At each end of an outdoor disconnector's frame a bearing carries the 24.9 mm stainless cross shaft, which turns 90° in rain and frost, without care; 1,200 bearings are needed yearly. Measured from the inner face of the frame's 3 mm cheek, a stop arm runs 10 mm inward at one end, and a hub 21.5 mm outward at both; the cheek has a 36 mm hole for the bearing and two 6.6 mm holes 56 mm apart, on a line through the shaft's axis. The worst load comes when the lever is pulled hard against its stop, 2.7 kN across the shaft, and the two bearings must line up although the frame is folded and welded.

Tin bronze runs on a stainless shaft without grease and does not rust, which suits a bearing that nobody tends. Lost-wax casting gives flange, ears and barrel in one piece at 1,200 a year; the bore is then machined.

The flange lies inside the cheek, 8 mm thick, and leaves 2 mm to the stop arm. Its two ears take M6 bolts from outside. The 34 mm barrel has 1 mm of room all round in the cheek's hole, and the bolts 0.3 mm, so the bearing can settle sideways on the shaft before it is tightened. A 35 mm barrel leaves only 0.5 mm, which the 0.5 mm fillet at its foot fills: moved by 0.3 mm, the bearing rides on the hole's edge, and its flange stands off by 0.1 mm. At 34 mm the fillet still clears that edge by 1 - 0.3 - 0.5 = 0.2 mm.

The barrel runs outward to 0.5 mm from the hub, and so limits the shaft's end play as well. This makes the bore 29 mm long.

The shaft does not bear on all of that length: 0.1 mm of clearance over 29 mm allows 0.2°, and a folded and welded cheek can be 0.5° out, which would make the shaft bind. So the bore is opened to 25.5 mm for 9.5 mm from each end. The 10 mm left in the middle allow 0.57°, and the worst load presses on them with 2,700 N / (25 x 10 mm) = 11 N/mm², low for bronze.

The outside is powder-coated, and the running faces are masked.

The part in OpenSCAD (millimetres):

```openscad
// Shaft bearing. z = 0 is the inner face of the cheek.

$fn = 96;

SIDES = [-1, 1];
BOX_L = 960;
END = BOX_L / 2;
DECK_T = 3;
SHAFT_D = 25;
BUSH_D = 34;  // keeps the fillet at its foot clear of the edge of the cheek's 36 mm hole
BUSH_END = 498;
BUSH_BOLTS = 56;
BUSH_FLANGE_T = 8;
BUSH_L = BUSH_END - END + DECK_T;

LAND_L = 10;  // the shaft bears on this length only, so that the cheek may lean by half a degree
RELIEF_D = 25.5;
RELIEF_L = (BUSH_FLANGE_T + BUSH_L - LAND_L) / 2;

FLANGE_R = 22;
LUG_R = 8;
BOLT_D = 6;
FILLET_R = 0.5;
eps = 0.01;

module flange() {
    translate([0, 0, -BUSH_FLANGE_T])
        linear_extrude(BUSH_FLANGE_T)
            difference() {
                hull() {
                    circle(FLANGE_R);
                    for (s = SIDES)
                        translate([s * BUSH_BOLTS / 2, 0]) circle(LUG_R);
                }
                for (s = SIDES)
                    translate([s * BUSH_BOLTS / 2, 0]) circle(d = BOLT_D);
            }
}

// The sleeve, with a fillet at its foot and a root sunk into the flange
module sleeve() {
    r = BUSH_D / 2;
    rotate_extrude()
        polygon(concat(
            [[0, -1], [r + 1, -1], [r + 1, 0]],
            [for (a = [270 : -7.5 : 180])
                [r + FILLET_R + FILLET_R * cos(a), FILLET_R + FILLET_R * sin(a)]],
            [[r, BUSH_L], [0, BUSH_L]]
        ));
}

difference() {
    union() {
        flange();
        sleeve();
    }
    translate([0, 0, -BUSH_FLANGE_T - eps])
        cylinder(d = SHAFT_D, h = BUSH_FLANGE_T + BUSH_L + 2 * eps);
    // The bore is opened from both ends
    for (z = [-BUSH_FLANGE_T - eps, BUSH_L - RELIEF_L])
        translate([0, 0, z]) cylinder(d = RELIEF_D, h = RELIEF_L + eps);
}
```
